Where two cables leave a motor's iron casting, something must keep their jackets off the metal and cushion a pull.

- Its place is the end of a well: 20 mm wide, 5 mm long along the cables, 9 mm high from the floor to a steel plate that is screwed on last. The two upright corners at the outer end have a radius of 6 mm.
- The cables are 7 mm across, 10 mm apart, with their centres 5 mm above the floor. They leave through 7.5 mm holes in the outer wall.
- This part goes in from above.
- Behind it, each cable has a crimped collar with a flange 9.4 mm wide and 7.6 mm high. A pull of 100 N on one cable comes through that flange.
- Oil film, up to 40 °C outside and warmer within.

Oil and a cushioning job point to NBR. The bush is one block for both cables, compression moulded along them, so the bores and the open mouths come straight out of the mould.

Each bore is 6.6 mm and grips the 7 mm jacket. Above it a mouth 4.5 mm wide runs to the top, so the rubber can open for the cable and close round it. The block goes in first, and the cables are then pushed through it from outside: with its mouths up, it can't be lowered on to them.

The block follows the well with 0.05 mm to spare at the sides and is 9.5 mm high in a 9 mm space, so the plate squeezes it by 0.5 mm and it can't rattle.

In a pull, the collar's flange bears on the inner face. Less bore and mouth, about 34 mm² of rubber is left: 100 / 34 = 3 MPa. The rubber then leans on the wall round the cable's hole.

The block doesn't keep the jackets off the iron all the way out. Its rounded corners cut into the bores, so beside each cable the rubber thins from 1.6 mm to nothing 3.1 mm from the inner face, and in the hole there is only 0.25 mm of air round the jacket. A cable that is bent aside will lie on the hole's outer edge, and a sharp edge would cut into its jacket. So the casting's designer is asked to round the outer edge of both holes by 1 mm. There is room for it: 10 - 7.5 = 2.5 mm of iron stands between the holes, and 0.5 mm of that stays flat. The casting doesn't have this rounding yet, and must get it before it is made. The jacket can then still touch iron there, but not a sharp edge.

The model, in CadQuery:

```python
"""Cable bush. A rubber cradle that keeps both leads off the well's walls, but not off their holes, and cushions their collars. The well's walls squeeze it 12 percent
on the jackets; the plate only keeps it down, with some 10 N. Drawn at its free size"""

import cadquery as cq

BOND = 0.05  # here the block's play at the well's sides; nothing is glued
RELIEF_DEPTH = 0.5
SHEET = 2
SHEET_SEAT = RELIEF_DEPTH + SHEET
PLATE_Y = 81
PLATE_R = 6
LEAD_D = 7
LEAD_X = 5
LEAD_DEPTH = 6.5
WELL_W, WELL_Y1, WELL_R, WELL_DEPTH = 20, PLATE_Y, PLATE_R, 11.5  # it ends with the plate's pocket, so no lip lies over the leads
LEDGE_Y = 76
BUSH_L, BUSH_SQUEEZE, BUSH_BITE, BUSH_MOUTH = WELL_Y1 - LEDGE_Y, 0.5, 0.2, 4.5

lead, height = WELL_DEPTH - LEAD_DEPTH, WELL_DEPTH - SHEET_SEAT + BUSH_SQUEEZE

# the block fills only the outer end of the well, so its rounded corners are cut off at the ledge
bush = (
    cq.Workplane("XY")
    .box(WELL_W - 2 * BOND, 2 * (BUSH_L - BOND), height, centered=(True, True, False))
    .edges("|Z and >Y")
    .fillet(WELL_R - BOND)
    .intersect(cq.Workplane("XY").box(WELL_W, BUSH_L, height, centered=(True, False, False)))
)

leads = (
    cq.Workplane("XZ")
    .pushPoints([(-LEAD_X, lead), (LEAD_X, lead)])
    .circle(LEAD_D / 2 - BUSH_BITE)
    .extrude(-BUSH_L)
)
mouths = (
    cq.Workplane("XZ")
    .pushPoints([(-LEAD_X, lead + height / 2), (LEAD_X, lead + height / 2)])
    .rect(BUSH_MOUTH, height)
    .extrude(-BUSH_L)
)

result = bush.cut(leads).cut(mouths)
```
